Needed: 5,000 swinging yokes a year, each holding a fine-dosing screw in front of a burette's push button, or folding 46° down out of the thumb's way. Measure from the 3 mm pin it swings on. The pin crosses a plastic block 20 mm wide and 12.4 mm high that reaches 10.5 mm forward. The screw runs in a brass insert, 6 mm in diameter and 6 mm long, with a flange 7.5 mm across and 0.6 mm thick added at its outer end. Its axis meets the pin's at right angles, and the flange seats 29 mm forward; the screw's pad needs the space up to 23 mm. The thrust is 20 N. Each side of the block has a curved groove, 3.3 mm wide and 1.3 mm deep, centred 8.7 mm from the pin, with a hump that leaves 0.65 mm of depth. The raised position, where the groove ends 24° below level, must hold by itself yet yield to a finger.

The latch needs arms that spring many times without tiring, which suits acetal. It is moulded as a U, 11 mm high, with arms 2.5 mm thick and 20.6 mm apart, giving 0.3 mm of play on each side of the block.

A 3 mm peg on each arm reaches 1.2 mm into its groove. The hump leaves 0.65 mm, so each arm springs out 0.55 mm as it passes. The peg's tip is coned at 40° to ride over it.

The front bar is 3.5 mm thick and swells to a boss 9 mm wide and 6 mm deep, the insert's full length behind its flange, with a 5.92 mm seat. Taken as a plain beam between the middles of the arms, the bar sees 20 × 23.1 / 4 = 116 N mm at the boss, or about 4 MPa beside the insert's hole. The thrust passes through the pin's axis, so it does not load the latch. The eyes are 3.2 mm, free on the pin.

CAD program (OpenSCAD, mm):

```openscad
// Yoke.

$fn = 96;

DRAFT = 0.6;
PLAY = 0.3;
PRESS = 0.08;
BLOCK_W = 20;
BLOCK_H = 12.4;
EYE_D = 3.2;
YOKE_REACH = 23;
YOKE_BAR = 3.5;
YOKE_TAIL = 4;
YOKE_ARM = 2.5;
YOKE_H = 11;
BOSS_W = 9;
PEG_R = 8.7;
PEG_ANGLE = 24;
PEG_D = 3;
PEG_IN = 1.2;
RAMP = 40;
PEG_LIFT = 0.55;
PEG_X = -PEG_R * cos(PEG_ANGLE);
PEG_Z = -PEG_R * sin(PEG_ANGLE);
RAMP_RUN = 1 / tan(RAMP);
YOKE_W = BLOCK_W + 2 * (PLAY + YOKE_ARM);
INSERT_D = 6;
INSERT_L = 6;
eps = 0.01;

low = -BLOCK_H / 2;
inner = BLOCK_W / 2 + PLAY;
outer = YOKE_W / 2;
front = -YOKE_REACH - YOKE_BAR;
boss = -YOKE_REACH - INSERT_L;

function unit(v) = v / norm(v);

// A counterclockwise, right-angled outline with its corners rounded by r,
// then moved inward by inset.
function rounded(points, r, inset = 0) =
    let (n = len(points), steps = ceil($fn / 4))
    [for (i = [0 : n - 1])
        let (
            p = points[i],
            a = unit(p - points[(i + n - 1) % n]),
            b = unit(points[(i + 1) % n] - p),
            turn = sign(a.x * b.y - a.y * b.x),
            centre = p + r * (b - a)
        )
        for (k = [0 : steps])
            let (t = 90 * k / steps)
            centre + (r - turn * inset) * (a * sin(t) - b * cos(t))];

// A rounded outline raised by h, its walls leaning inward by taper degrees.
module drafted(points, r, h, taper) {
    base = rounded(points, r);
    top = rounded(points, r, h * tan(taper));
    n = len(base);
    polyhedron(
        points = concat([for (p = base) [p.x, p.y, 0]], [for (p = top) [p.x, p.y, h]]),
        faces = concat(
            [[for (i = [0 : n - 1]) i]],
            [[for (i = [n - 1 : -1 : 0]) n + i]],
            [for (i = [0 : n - 1]) [i, n + i, n + (i + 1) % n]],
            [for (i = [0 : n - 1]) [i, n + (i + 1) % n, (i + 1) % n]]
        ),
        convexity = 6
    );
}

// The room between the arms below the pegs, drafted downward.
module yoke_core() {
    r = 0.8;
    x = YOKE_REACH + 0.05 - r;
    y = inner + 0.05 - r;
    hull()
        for (i = [-1, 1], j = [-1, 1])
            translate([i * x, j * y, PEG_Z - YOKE_H])
                cylinder(r1 = r + YOKE_H * tan(DRAFT), r2 = r, h = YOKE_H);
}

module yoke_body() {
    half = [
        [-YOKE_REACH, inner], [YOKE_TAIL, inner], [YOKE_TAIL, outer],
        [front, outer], [front, BOSS_W / 2], [boss, BOSS_W / 2]
    ];
    plan = concat(half, [for (i = [len(half) - 1 : -1 : 0]) [half[i].x, -half[i].y]]);
    translate([0, 0, low])
        drafted(plan, 0.8, YOKE_H, DRAFT);
}

module peg() {
    rotate_extrude()
        polygon([
            [0, 0], [PEG_D / 2 - PEG_LIFT * RAMP_RUN, 0], [PEG_D / 2, PEG_LIFT],
            [PEG_D / 2, YOKE_ARM], [0, YOKE_ARM]
        ]);
}

difference() {
    union() {
        difference() {
            yoke_body();
            yoke_core();
        }
        // Detent pegs
        for (side = [1, -1])
            translate([PEG_X, side * (BLOCK_W / 2 - PEG_IN), PEG_Z])
                rotate([-90 * side, 0, 0])
                    peg();
    }
    // Eyes, and the seat of the insert
    rotate([90, 0, 0])
        cylinder(d = EYE_D, h = 2 * outer + 2 * eps, center = true);
    translate([boss - eps, 0, 0])
        rotate([0, 90, 0])
            cylinder(d = INSERT_D - PRESS, h = INSERT_L + 1 + eps);
    // Ejector marks
    for (mark = [[front + YOKE_BAR / 2, BOSS_W + 5], [-YOKE_REACH / 2, inner + outer]])
        for (side = [1, -1])
            translate([mark.x, side * mark.y / 2, low + YOKE_H - 0.1])
                cylinder(r = 0.8, h = 0.1 + eps);
}
```
